This part holds a robot's battery, 180 x 130 x 96 mm and 3.9 kg, against knocks of 3 g, while the pack goes in and out from below through the base plate. With the datum on the base plate's upper face under the pack's middle, the pack's top is at 95.5 mm with a foam pad squeezed to 3.5 mm on it, M4 threads lie 140 mm apart lengthwise and 166 mm across, and on the pack's rear face two plugs look upward, from 32 to 48 mm left and 35 to 45 mm right of the middle. A motor driver of 0.45 kg and 31 mm height, with holes 140 x 60 mm apart, must sit on top, under a plate at 137 mm; wheel parts begin 100 mm to each side at the plate, and 92 mm from a height of 25 mm up, and 2,000 are needed a year.

The pack enters from below, so I need a hood with an open bottom. I bend it from one piece of 2 mm mild steel: a top, two sides with feet turned outward, and a tab down at each end.

The pack's top and the squeezed foam put the inside of the roof at 99 mm and its upper face at 101. The driver then ends at 132 mm, 5 mm under the plate above. The sides stand 132 mm apart, 1 mm clear of the pack on each side, and the feet end at 92 mm, short of the wheel parts.

Closed ends would bury the plugs. A tab 40 mm wide passes between them with 12 mm to spare on the tighter side. It reaches 28 mm down. If all of the 3.9 x 9.81 x 3 = 115 N came on its tip, the bend would see 115 x 26 / 26.7 = 112 MPa, under half the steel's yield.

The roof has holes for clinch nuts, since 2 mm is thin for an M4 thread.

The model, in CadQuery:

```python
"""Battery case."""

import cadquery as cq

CLEAR = {2: 2.4, 3: 3.4, 4: 4.5, 5: 5.5, 6: 6.6}  # clearance holes, ISO 273
CLINCH_HOLE = {3: 4.2, 4: 5.4, 5: 6.4, 6: 8.7}  # self-clinching nuts, wherever a sheet is thinner than its screw
SHEET = 2
PLATE_T = 4
BATTERY = (180, 130, 96)
BATTERY_PLAY = 1
PAD_SQUEEZED = 3.5
CASE_L, CASE_FOOT, CASE_TAB, CASE_SCREWS = 170, 25, (40, 28), (140, 166)
DRIVER_SCREWS = (140, 60)

CASE_TOP = 2 * PAD_SQUEEZED + BATTERY[2] + SHEET - PLATE_T  # over the base plate

# the bends have a radius of SHEET inside and 2 * SHEET outside
BEND_IN, BEND_OUT = SHEET, 2 * SHEET

side = BATTERY[1] / 2 + BATTERY_PLAY  # inner faces of the case
end = BATTERY[0] / 2 + BATTERY_PLAY
foot = side + SHEET / 2 + CASE_FOOT

# half of the long strip, from its foot to the middle of the top and back
case = (
    cq.Workplane("YZ")
    .moveTo(foot, 0)
    .lineTo(side + BEND_OUT, 0)
    .tangentArcPoint((side, BEND_OUT), relative=False)
    .lineTo(side, CASE_TOP - SHEET - BEND_IN)
    .tangentArcPoint((side - BEND_IN, CASE_TOP - SHEET), relative=False)
    .lineTo(0, CASE_TOP - SHEET)
    .lineTo(0, CASE_TOP)
    .lineTo(side + SHEET - BEND_OUT, CASE_TOP)
    .tangentArcPoint((side + SHEET, CASE_TOP - BEND_OUT), relative=False)
    .lineTo(side + SHEET, SHEET + BEND_IN)
    .tangentArcPoint((side + SHEET + BEND_IN, SHEET), relative=False)
    .lineTo(foot, SHEET)
    .close()
    .extrude(CASE_L / 2, both=True)
    .mirror("XZ", union=True)
    .edges("|Z and (<Y or >Y)")
    .fillet(3)
)

# the strip across it, with a tab down each end
tabs = (
    cq.Workplane("XY", origin=(0, 0, CASE_TOP - CASE_TAB[1]))
    .box(2 * (end + SHEET), CASE_TAB[0], CASE_TAB[1], centered=(True, True, False))
    .edges("|Y and >Z")
    .fillet(BEND_OUT)
    .faces("<Z or <Y or >Y")
    .shell(-SHEET)
    .edges("|X and <Z")
    .fillet(3)
)

holes = (
    cq.Workplane("XY")
    .rarray(*CASE_SCREWS, 2, 2)
    .circle(CLEAR[4] / 2)
    .rarray(*DRIVER_SCREWS, 2, 2)
    .circle(CLINCH_HOLE[4] / 2)
    .extrude(CASE_TOP)
)

result = case.union(tabs).cut(holes)
```
